An inverter's metal tray is screwed to a motor housing that reaches 95 °C, and this piece holds the two 1.4 mm apart while passing little heat. With y from the motor's front face and x from its middle, M4 screws pass at x = ±22.5, y = 91 and 207; openings of 28 x 12 mm at y = 165 and 14 x 14 mm at y = 203, with corner radii of 4.5 mm, run through the housing's wall, 7.5 mm at its thinnest, and 2.5 mm tray floor, and their leads and 700 V contacts must not touch metal. A circuit board lies 7.5 mm above the housing and is pressed down with 100 N between y = 168 and 204, the rear leads turn backwards below it, an M4 set screw at x = -4.4, y = 117 must not back out, and a seal leaves 56 x 140.5 mm inside it, centred at y = 143.75; 5,000 a year.

Spacing, insulating and propping all happen in one plane, so one moulding does them. PBT-GF30 V0 stays stiff at 95 °C, resists flame and conducts about 0.3 W/mK.

Only four feet, 10.6 x 13 x 1.4 mm round the screws, touch both metals. They pass 0.3 x 474 mm² / 1.4 mm = 0.1 W/K. The frame and crossbars that join them are 1 mm thick and stay 0.4 mm clear of the tray. One crossbar lies over the set screw and blocks it.

Sleeves with 1.2 mm walls line both openings and reach 7.4 mm into the housing. A wall of each rises to 7.45 mm, 0.05 mm short of the board, and props it near both ends of the pressed zone. The rear sleeve is cut low behind, where its leads turn off.

CAD program (CadQuery, mm):

```python
"""Thermal break. Four feet hold the tray off the motor and limit the squeeze on the seal; the rails between them stay clear of the tray."""

import cadquery as cq

AXIS_HEIGHT = 35
SEAM_HEIGHT = 85
CLEARANCE = {2: 2.2, 3: 3.4, 3.5: 3.8, 4: 4.5}
BACK = 38.5  # flat back of the housing, above the axis
MOTOR_PORT = (165, 28, 12)  # middle, width and length of the opening for the motor plug
ENCODER_PORT = (203, 14, 14)
PORT_R = 4.5
KEY_SCREW_Z = 117
BREAK_T = 1.4
TRAY_UNDER = AXIS_HEIGHT + BACK + BREAK_T - SEAM_HEIGHT
TRAY_FLOOR = TRAY_UNDER + 2.5
TRAY_SCREWS = [(side * 22.5, y) for y in (91, 207) for side in (-1, 1)]
SEAL_FROM = 70.5
SEAL_TO = 217
SEAL_X = 31
SEAL_W = 3
BREAK_FOOT, RAIL_W, RAIL_T = (10.6, 13), 3, 1
FOIL_T = 0.25
SLEEVE_PLAY, SLEEVE_WALL, SLEEVE_DEPTH, PROP_W, PROP_PLAY = 0.25, 1.2, 7.4, 18, 0.05
POWER_Z = -4


def panel(x, y, width, length, radius, z=0):
    """A rectangle with round corners about (x, y)."""
    sketch = cq.Sketch().rect(width, length).vertices().fillet(radius)
    return cq.Workplane("XY", origin=(x, y, z)).placeSketch(sketch)


def port(size, inset):
    return panel(0, size[0], size[1] - 2 * inset, size[2] - 2 * inset, PORT_R - inset)


TRAY_SEAL = (2 * SEAL_X, SEAL_TO - SEAL_FROM, SEAL_W)
SEAL_Y = (SEAL_FROM + SEAL_TO) / 2


def sleeve(size, top):
    """Lines a port, so that no lead touches metal: its walls, and the hole in them."""
    outside, inside = port(size, SLEEVE_PLAY), port(size, SLEEVE_PLAY + SLEEVE_WALL)
    return (
        [outside.extrude(height, taper=0.6) for height in (top, -SLEEVE_DEPTH)],
        [inside.extrude(height, taper=-0.6) for height in (top, -SLEEVE_DEPTH)],
    )


floor, board = BREAK_T + TRAY_FLOOR - TRAY_UNDER, BREAK_T + POWER_Z - TRAY_UNDER - PROP_PLAY
width, length = (size - 2 * SEAL_W - 0.4 for size in TRAY_SEAL[:2])
motor_wall = MOTOR_PORT[0] + MOTOR_PORT[2] / 2 - SLEEVE_PLAY - SLEEVE_WALL / 2

frame = panel(0, SEAL_Y, width, length, 2).extrude(RAIL_T)
frame = frame.cut(panel(0, SEAL_Y, width - 2 * RAIL_W, length - 2 * RAIL_W, 1).extrude(RAIL_T))
frame = frame.union(
    cq.Workplane("XY")
    .pushPoints([(0, y) for y in (KEY_SCREW_Z, SEAL_Y, MOTOR_PORT[0], ENCODER_PORT[0])])
    .rect(width - RAIL_W, 2 * RAIL_W)
    .extrude(RAIL_T)
)
for x, y in TRAY_SCREWS:
    frame = frame.union(panel(x, y, *BREAK_FOOT, 2).extrude(BREAK_T))
frame = frame.cut(cq.Workplane("XY").pushPoints(TRAY_SCREWS).circle(CLEARANCE[4] / 2).extrude(BREAK_T))

for size, top in ((MOTOR_PORT, floor), (ENCODER_PORT, board)):
    walls, hole = sleeve(size, top)
    for part in walls:
        frame = frame.union(part)
    for part in hole:
        frame = frame.cut(part)

# A wall of each sleeve props the circuit board near one end of its pressed zone; the rear leads leave their sleeve backwards
frame = frame.union(panel(0, motor_wall, PROP_W, SLEEVE_WALL - 0.2, 0.3, floor).extrude(board - floor, taper=0.6))
frame = frame.cut(
    cq.Workplane("XY", origin=(0, ENCODER_PORT[0] + 8, floor + FOIL_T)).rect(20, 20).extrude(board, taper=-2)
)

result = frame
```
